The forearm of a prosthetic hand is a hollow core, open at the rear. This part closes it and carries the electrics, so that they draw out in one piece.

Datum: the forearm's axis at the core's rear face; x forward, y toward the little finger, z toward the back of the hand.

- Core outline: y ±21.7, z −17.3 to 20.6; wall 1.6 mm. Screws of 2.2 mm enter it at (y, z) = (−7, 15) and (13.8, −9.6).
- Board, 32 x 26 mm: underside at z 4, 2.2 mm tapping screws at (x, y) = (4, 4.5) and (29, −14.5).
- Valve: base at z −1, two M2 threads in it at x 5 and 19, y 13.4.
- Cell, 40 x 17 x 8 mm: top at z −3, centred at x 20.2, y 1; nothing sharp may touch it.
- A lead passes down at x 25, y 11. A small plug enters from the rear at y −9, z 6.5.
- 20 a year.

Board and valve sit above, the cell below, so one shelf between z −3 and −1 serves all three. It stands on a 1.6 mm plate with the core's outline.

I print it in ABS on the plate's outer face, with the shelf upright. That puts the layers across the shelf's bending, which is acceptable for a few light parts.

The shelf reaches 36 mm forward and is 36 mm wide, which leaves about 2 mm to the core's wall on each side. Its front corner is cut away from x 24 and y 9, where the lead passes down. Two posts of 5 mm diameter lift the board to z 4, with 1.7 mm pilot holes 5.7 mm deep that stay blind above the cell. The valve's screws come up from below through 2.2 mm holes. Two fences, 3 mm high and 17.4 mm apart, keep the cell off their heads. A 7 x 5 mm window in the plate passes the plug.

CAD program (CadQuery, mm):

```python
"""Core lid. Closes the core's rear end, and carries board, cell and valve on its shelf.

The origin lies on the forearm's axis, 72 mm ahead of the core's rear face: x here is the brief's x less 72.
"""

import math
import cadquery as cq

PILOT = 1.7
CLEAR = 2.4
CORE = (21.7, -17.3, 20.6, 1.4, 2, 2.5)  # half width, bottom, top, widest line, fullness of back, of palm side
CORE_REAR = -72
LID = 1.6
LID_SCREWS = ((-7, 15), (13.8, -9.6))
SHELF = (-36, 18, -3, -1)  # front end, half width, underside, top
BOARD = (32, 26, 1)
BOARD_AT = (-55.5, -5, 4)
BOARD_HOLES = ((-12.5, 9.5), (12.5, -9.5))
SENSOR_SOCKET_Y, LID_WINDOW = -4, (7, 5)  # at the board's rear edge, and its window in the lid
CELL, CELL_AT, FENCE = (40, 17, 8), (-51.8, 1), (1.2, 3)
VALVE_AT = (-60, 13.4)
VALVE_SCREWS = (-7, 7)


def skin_point(turn):
    """A point (y, z) of the core's outline: turn 0 on the thumb side, 90 on the back, 270 on the palm side."""
    half, z0, z1, mid, n_back, n_palm = CORE
    cos, sin = (round(f(math.radians(turn)), 12) for f in (math.cos, math.sin))
    power = 2 / (n_back if sin > 0 else n_palm)
    high = z1 - mid if sin > 0 else z0 - mid
    return cq.Vector(half * math.copysign(abs(cos) ** power, cos), mid + high * abs(sin) ** power)


def half_section(start):
    """Thirteen evenly spaced points along half the outline, and the distance between them."""
    fine = [skin_point(start + k * 180 / 400) for k in range(401)]
    run = [0]
    for a, b in zip(fine, fine[1:]):
        run.append(run[-1] + (b - a).Length)
    step = run[-1] / 12
    points = [fine[0]]
    for k in range(1, 12):
        i = max(j for j, length in enumerate(run) if length <= step * k)
        points.append(fine[i] + (fine[i + 1] - fine[i]) * ((step * k - run[i]) / (run[i + 1] - run[i])))
    return [(p.x, p.y) for p in (*points, fine[-1])], step


back, back_step = half_section(0)
palm, palm_step = half_section(180)
lid = (
    cq.Workplane("YZ", origin=(CORE_REAR - LID, 0, 0))
    .spline(back, tangents=[(0, back_step), (0, -back_step)], parameters=list(range(13)), scale=False)
    .spline(palm, tangents=[(0, -palm_step), (0, palm_step)], parameters=list(range(13)), scale=False)
    .close()
    .extrude(LID)
)

front, half, under, top = SHELF
shelf = (
    cq.Workplane("XY", origin=(0, 0, under))
    .polyline([(CORE_REAR - 1, -half), (front, -half), (front, half / 2),
               (front - 12, half / 2), (front - 12, half), (CORE_REAR - 1, half)])
    .close()
    .extrude(top - under)
    .edges("|Z and (<Y or >Y) and (not <X)").fillet(2)
    .edges("|Z").filter(lambda e: abs(e.Center().y - half / 2) < 0.1).fillet(1)
)

# fences keep the cell off the heads of the valve's screws
fences = (
    cq.Workplane("XY", origin=(CORE_REAR + 11, CELL_AT[1], under))
    .rarray(1, CELL[1] + FENCE[0] + 0.4, 1, 2)
    .rect(23, FENCE[0])
    .extrude(-FENCE[1])
)

board_points = [(BOARD_AT[0] + x, BOARD_AT[1] + y) for x, y in BOARD_HOLES]
posts = (
    cq.Workplane("XY", origin=(0, 0, top))
    .pushPoints(board_points)
    .circle(2.5)
    .extrude(BOARD_AT[2] - top)
)

lid = lid.union(shelf).union(fences).union(posts)

pilots = (
    cq.Workplane("XY", origin=(0, 0, BOARD_AT[2]))
    .pushPoints(board_points)
    .circle(PILOT / 2)
    .extrude(-5.7)
)
valve_holes = (
    cq.Workplane("XY", origin=(0, 0, under - 1))
    .pushPoints([(VALVE_AT[0] + x, VALVE_AT[1]) for x in VALVE_SCREWS])
    .circle(1.1)
    .extrude(top - under + 2)
)
screw_holes = (
    cq.Workplane("YZ", origin=(CORE_REAR - LID, 0, 0))
    .pushPoints(LID_SCREWS)
    .circle(CLEAR / 2)
    .extrude(LID)
)
window = (
    cq.Workplane("YZ", origin=(CORE_REAR - LID, BOARD_AT[1] + SENSOR_SOCKET_Y, BOARD_AT[2] + BOARD[2] + 1.5))
    .rect(*LID_WINDOW)
    .extrude(LID)
    .edges("|X").fillet(1)
)

result = lid.cut(pilots).cut(valve_holes).cut(screw_holes).cut(window)
```
